- Left side wall of the cage that protects a pilot's camera in a quadcopter's nose. It also ties the bottom and top plates together.
- Datum: the front screws' axis and the bottom plate's upper face. The wall's middle plane is 13 mm from the craft's middle.
- Top plate's underside at height 31.5. M3 screws enter from above at 0 and 34.5 mm rearward, and from below at 0, reaching about 4 mm in.
- Camera: its side is 9.5 mm from the craft's middle, its pivot 0.5 mm forward at height 17, its lens 12.3 mm ahead of the pivot. A soft mount between camera and wall is made to suit this part.
- A web, 2 mm thick, stands in the same plane below and behind this wall, and is cut to suit it. Its top edge, from 33.9 to 38.6 mm rearward at height 24.7, needs sideways support.
- Load: a quarter of 16 N at each top screw, and head-on crashes.
- Wide lens: keep its view open.
- 400 a year.

Crashes and edge threads settle the material: 7075 aluminium, milled from both sides and anodised. At 5 mm thick, an M3 thread in the edge keeps 1 mm of metal on each side, except at its mouth, where the outer side's 0.7 mm bevel leaves 0.3 mm. The threads are 4.5 mm deep at the front and 6.8 mm at the rear, above the web's groove.

The nose reaches 15.2 mm ahead of the pivot, so it stands 2.9 mm in front of the level lens and meets an obstacle before it does. Its inner side is cut back by 2.2 mm to open the view.

One large window takes the camera's soft mount. Two more lighten the wall and leave struts between the screws. Inside corners have 1.3 mm radii for the cutter.

Under the rear heel runs a groove 2.2 mm wide and 1.2 mm deep. The web's top edge rises into it and can't move sideways, without another screw.

CAD program (CadQuery, mm):

```python
"""Left cheek. x runs rearward, with the front screws' axis at x = -70; y runs up, with the bottom plate's upper face at y = 7.5; z = 0 is the inner side."""

import cadquery as cq

BOTTOM_T = 2.5
ARM_T = 6
MIDDLE_T = 2.5
WEB_T = 2
POST_H = 23
Z_BOTTOM = 5
Z_ARM = Z_BOTTOM + BOTTOM_T
Z_MIDDLE = Z_ARM + ARM_T
Z_DECK = Z_MIDDLE + MIDDLE_T
Z_TOP = Z_DECK + POST_H
CAGE_FRONT_Y = -70
CAGE_REAR_Y = -35.5
TAB_PLAY = 0.2
CHEEK_T, CHEEK_BEVEL, CHEEK_R = 5, 0.7, 1.3
CHEEK_BACK, CHEEK_HEEL = -31.4, 31
CHEEK_EDGE = [(CHEEK_BACK, Z_TOP), (-76.3, Z_TOP), (-85.7, 27), (-85.7, 18), (-78.7, Z_ARM), (-63.5, Z_ARM), (-40, CHEEK_HEEL), (CHEEK_BACK, CHEEK_HEEL)]
CHEEK_DIP = [(-40, Z_TOP), (-44, Z_TOP - 1.2), (-62, Z_TOP - 1.2), (-66, Z_TOP)]  # a slit under the top plate, between its screws
GROOVE_DEEP, GROOVE_END_Y, GROOVE_END_R = 1.2, -36.5, 4  # under the heel, for the web's top edge
CAMERA_WINDOW = [(-75.7, 34.5), (-81.5, 27), (-81.5, 19.5), (-76.8, 12), (-67.5, 12), (-60.3, 31), (-62.5, 34.5)]
CHEEK_WINDOWS = [[(-60.2, 26.5), (-66.3, 10.3), (-63.3, 10.3), (-53, 20.8)], [(-38.3, 35.7), (-59.5, 35.7), (-58, 27.7), (-51.5, 22.3)]]
NOSE_RELIEF_Y, NOSE_RELIEF = -83, 2.2


def shape(points):
    """A plate of the cheek's thickness through the points, with its corners rounded."""
    return cq.Workplane("XY").polyline(points).close().extrude(CHEEK_T).edges("|Z").fillet(CHEEK_R)


CHEEK_TAPS = [(CAGE_FRONT_Y, Z_TOP, -1, Z_TOP - CAMERA_WINDOW[0][1]), (CAGE_REAR_Y, Z_TOP, -1, Z_TOP - CHEEK_HEEL), (CAGE_FRONT_Y, Z_ARM, 1, CAMERA_WINDOW[3][1] - Z_ARM)]

cheek = shape(CHEEK_EDGE[:1] + CHEEK_DIP + CHEEK_EDGE[1:]).faces(">Z").chamfer(CHEEK_BEVEL)
for window in [CAMERA_WINDOW] + CHEEK_WINDOWS:
    cheek = cheek.cut(shape(window))

# The nose is thinned from the inside, to keep it out of the camera's view.
tip = CHEEK_EDGE[2][0] - 1
relief = (
    cq.Workplane("XZ")
    .polyline([(tip, 0), (NOSE_RELIEF_Y + NOSE_RELIEF, 0), (NOSE_RELIEF_Y, NOSE_RELIEF), (tip, NOSE_RELIEF)])
    .close()
    .extrude(-Z_TOP)
)
cheek = cheek.cut(relief)

groove = (
    cq.Workplane("XY", origin=(CHEEK_BACK, CHEEK_HEEL + GROOVE_DEEP - GROOVE_END_R, CHEEK_T / 2))
    .slot2D(2 * (CHEEK_BACK - GROOVE_END_Y) + 2 * GROOVE_END_R, 2 * GROOVE_END_R)
    .extrude((WEB_T + TAB_PLAY) / 2, both=True)
)
cheek = cheek.cut(groove)

for y, z, way, depth in CHEEK_TAPS:
    tap = cq.Workplane("XZ", origin=(y, z, CHEEK_T / 2)).circle(3 / 2).extrude(-way * (depth + 0.5))
    cheek = cheek.cut(tap)

result = cheek
```
